- Middle reduction of a small servo's gear train; spins on a fixed 1.0 mm steel pin.
- All heights in mm from the underside of this gear's wheel, on the pin's axis.
- Driven by a pinion of module 0.3, 9 teeth, 25°, shift +0.35, centre distance 6.45, z −0.4 to 1.6; reduction 34 to 9.
- Drives a wheel of module 0.35, 29 teeth, 25°, shift −0.32, on the same neighbouring axis, z 1.6 to 3.7; reduction 29 to 8.
- Rests on a fixed 2.6 mm boss with its top at z 0.4. The hood that carries the boss rises to z 0.25 within 2.9 mm of the axis.
- A fixed face above it at z 4.1 limits its float.
- Stall torque 0.033 N m: 6.4 N at the wheel, 22 N at the pinion. About 1,100 rpm running free.
- Grease, −10 to 50 °C.
- 200,000 a year.

The small pinion decides the material: 22 N on eight teeth of module 0.35 calls for glass-filled nylon, PA6-GF30. The wheel and pinion are moulded as one piece, with all teeth in one mould half.

The wheel has 34 teeth and a 1.2 mm face. It has to pass over the fixed hood, so its underside has a dish 7.4 mm wide and 0.4 mm deep. The dish clears the hood's 2.9 mm reach, rests on the boss and also hides the gate mark, and it leaves a 0.8 mm web.

The pinion is 2.75 mm long, so the driven wheel's full 2.1 mm face stays in mesh. It ends at 3.95 mm, which leaves 0.15 mm of float under the upper face. The 1.03 mm bore leaves about 0.5 mm of plastic under the pinion's roots.

CAD program (FreeCAD, mm):

```python
"""Second gear."""

import math
import FreeCAD as App
import Part
from FreeCAD import Vector

LEAD_IN = 0.2
SECOND_CENTRES = 6.45
STAGE_2 = (0.3, 9, 34, SECOND_CENTRES, 0.04, 0.35, 0.15, 1.0)
STAGE_3 = (0.35, 8, 29, SECOND_CENTRES, 0.04, 0.25, 0.05, 0.95)
PRESSURE_ANGLE = 25
ROOT_CLEARANCE, ROOT_ROUND = 0.25, 0.45  # in modules
SECOND_PIN_D = 1.0
RUN_PLAY = 0.03
END_PLAY = 0.15
PASS_GAP = 0.4
GEAR1_Z = 17.85
GEAR1_HUB_H = 1.25
GEAR2_FACE, GEAR2_DISH_D, GEAR2_SEAT = 1.2, 7.4, 0.4
GEAR3_FACE = 2.1
GEAR2_Z = GEAR1_Z + GEAR1_HUB_H + PASS_GAP
GEAR3_Z = GEAR2_Z + GEAR2_FACE + PASS_GAP
OUTPUT_Z = GEAR3_Z + GEAR3_FACE + PASS_GAP
GEAR2_TOP = OUTPUT_Z - END_PLAY


def polar(radius, angle):
    return Vector(radius * math.cos(math.radians(angle)), radius * math.sin(math.radians(angle)), 0)


def socket(diameter, depth, lead_in=LEAD_IN):
    """A hole along +z with a chamfered mouth, to be taken from a piece."""
    hole = Part.makeCylinder(diameter / 2, depth)
    mouth = Part.makeCone(diameter / 2 + lead_in, diameter / 2, lead_in)
    return hole.fuse(mouth).removeSplitter()


def socket_down(diameter, depth, lead_in=LEAD_IN):
    """The same hole along -z."""
    return socket(diameter, depth, lead_in).rotated(Vector(0, 0, 0), Vector(1, 0, 0), 180)


def gear_shift(stage, wheel):
    """Profile shift in modules. The wheel takes what the centre distance leaves."""
    module, small, large, centres, _, shift, _, _ = stage
    return centres / module - (small + large) / 2 - shift if wheel else shift


def gear_radii(stage, wheel):
    """Root and tip radius of a stage's pinion or wheel."""
    module, small, large, *_, addendum = stage
    pitch = module * ((large if wheel else small) / 2 + gear_shift(stage, wheel))
    return pitch - (1 + ROOT_CLEARANCE) * module, pitch + module * (1 if wheel else addendum)


def gear_outline(stage, wheel, toward):
    """Involute teeth with full round roots. A pinion turns a tooth, and a wheel a gap, toward its mate."""
    module, small, large, _, backlash, _, gain, _ = stage
    teeth, gain = (large, -gain) if wheel else (small, gain)
    root, tip = gear_radii(stage, wheel)
    alpha = math.radians(PRESSURE_ANGLE)
    base = module * teeth / 2 * math.cos(alpha)
    thickness = module * (math.pi / 2 + 2 * gear_shift(stage, wheel) * math.tan(alpha) + gain) - backlash / 2

    def half_angle(radius):
        roll = math.acos(min(base / radius, 1))
        return math.degrees(thickness / (module * teeth) + math.tan(alpha) - alpha - math.tan(roll) + roll)

    pitch, gullet = 360 / teeth, root + ROOT_ROUND * module
    foot = max(base, gullet)
    arcs = [(0, 0.45, 1)] if wheel else [(0, 0.1, 0.3), (0.3, 0.6, 1)]  # a pinion's flank is curved more, and takes two arcs

    def flank(side):
        edges = []
        if foot > gullet:
            edges.append(Part.LineSegment(polar(gullet, side * half_angle(foot)), polar(foot, side * half_angle(foot))).toShape())
        for shares in arcs:
            radii = [foot + (tip - foot) * share for share in shares]
            edges.append(Part.Arc(*[polar(r, side * half_angle(r)) for r in radii]).toShape())
        return edges

    top = Part.Arc(*[polar(tip, side * half_angle(tip)) for side in (-1, 0, 1)]).toShape()
    gap = Part.Arc(polar(gullet, half_angle(foot)), polar(root, pitch / 2), polar(gullet, pitch - half_angle(foot))).toShape()
    tooth = flank(-1) + [top] + flank(1)[::-1] + [gap]
    outline = [
        edge.rotated(Vector(0, 0, 0), Vector(0, 0, 1), toward + (k + wheel / 2) * pitch)
        for k in range(teeth)
        for edge in tooth
    ]
    return Part.Face(Part.Wire(outline))


# Wheel of stage 2 and pinion of stage 3; the dish takes the hood and the gate mark
height = GEAR2_TOP - GEAR2_Z
gear = gear_outline(STAGE_2, True, 90).extrude(Vector(0, 0, GEAR2_FACE))
pinion = gear_outline(STAGE_3, False, 90).extrude(Vector(0, 0, height - GEAR2_FACE))
gear = gear.fuse(pinion.translated(Vector(0, 0, GEAR2_FACE))).removeSplitter()
gear = gear.cut(Part.makeCone(GEAR2_DISH_D / 2, (GEAR2_DISH_D - LEAD_IN) / 2, GEAR2_SEAT))
gear = gear.cut(socket_down(SECOND_PIN_D + RUN_PLAY, height).translated(Vector(0, 0, height)))

result = gear
Part.show(result)
```
